Background: a crawler's track frame needs a backbone for its three road-wheel axles. Distances run back from the beam's front end; heights are from the ground.

1. Axles of 30 diameter cross it at 35, 275 and 515, at height 109, and are welded in.
2. Paired wheels run on each axle, with 80 between their rims.
3. Two 50 mm square tubes from the hull meet its side at 155 and 395, centred at height 135.
4. A second beam, 50 wide, rests on its top at height 160, over the front 285.
5. The track's guide horns pass below, up to height 52. The sprocket's teeth begin at 623.
6. One axle may briefly carry a whole side of the vehicle, 6.1 kN.
7. Grit from the floor; painted with its frame. 120 a year.
8. A plate 12 thick is welded over its front end, and a cap 3 thick, with a 5 vent, over its rear end.

Box section suits a straight beam that is welded on every side: it is closed against grit once its ends are plated, stiff in torsion, and needs only sawing and drilling. I take S235, 50 × 75 with a 4 mm wall, 600 long.

At 50 wide it leaves 15 to the wheel rims on each side and matches the beam above. At 75 high its underside lies at 85, which is 33 above the guide horns.

An end axle stands 120 from the nearest cross tube: 6,100 × 120 / 17,800 mm³ = 41 MPa. The margin is for shocks and welds.

The axle holes are 30.25, so that the bars slide through both walls before welding. They lie 13.5 below the beam's middle, because the wheels set their height. Nearly 9 remains between each hole and the underside.

The part in build123d (millimetres):

```python
"""Lower beam. z runs back from its front end, and y up from its middle, which lies 122.5 above the ground.
The constants count Y forward from the middle axle, and Z up from the ground."""

from build123d import *

WHEEL_Z = 109
WHEEL_YS = (-240, 0, 240)
AXLE_D = 30
BEAM_W = 50
BEAM_H = 75
BEAM_WALL = 4
BEAM_Z = 85
BEAM_REAR = -325
BEAM_FRONT = 275
HERE = Location()
YZ = Plane.YZ.location
CUT = Mode.SUBTRACT


def oblong(x0, x1, y0, y1, radius=0):
    return [(x0, y0, radius), (x1, y0, radius), (x1, y1, radius), (x0, y1, radius)]


def outline(corners):
    """A sketch through corners (x, y) or (x, y, radius)."""
    with BuildSketch(mode=Mode.PRIVATE) as sketch:
        Polygon(*[c[:2] for c in corners], align=None)
        for c in corners:
            if len(c) > 2 and c[2]:
                fillet(sketch.vertices().sort_by_distance((c[0], c[1], 0))[0], c[2])
    return sketch.sketch.faces()[0]


def prism(corners, z0, z1, at=HERE, mode=Mode.ADD, taper=0):
    """Extrudes an outline from z0 to z1 of the frame."""
    face = outline(corners)
    face = face if (face.normal_at().Z > 0) == (z1 > z0) else -face
    extrude(at * Pos(0, 0, z0) * face, amount=abs(z1 - z0), taper=taper, mode=mode)


def block(x0, x1, y0, y1, z0, z1, at=HERE, mode=Mode.ADD, radius=0):
    prism(oblong(x0, x1, y0, y1, radius), z0, z1, at, mode)


def rod(diameter, z0, z1, at=HERE, spots=((0, 0),), mode=Mode.ADD):
    with Locations(*[at * Pos(x, y, (z0 + z1) / 2) for x, y in spots]):
        Cylinder(diameter / 2, abs(z1 - z0), mode=mode)


def holes(diameter, z0, z1, at=HERE, spots=((0, 0),)):
    rod(diameter, z0, z1, at, spots, CUT)


def box_tube(width, height, wall, length):
    block(-width / 2, width / 2, -height / 2, height / 2, 0, length, radius=1.5 * wall)
    block(wall - width / 2, width / 2 - wall, wall - height / 2, height / 2 - wall, 0, length, mode=CUT, radius=0.5 * wall)


with BuildPart() as beam:
    box_tube(BEAM_W, BEAM_H, BEAM_WALL, BEAM_FRONT - BEAM_REAR)
    holes(AXLE_D + 0.25, -BEAM_W, BEAM_W, YZ, [(WHEEL_Z - BEAM_Z - BEAM_H / 2, BEAM_FRONT - y) for y in WHEEL_YS])

result = beam.part
```
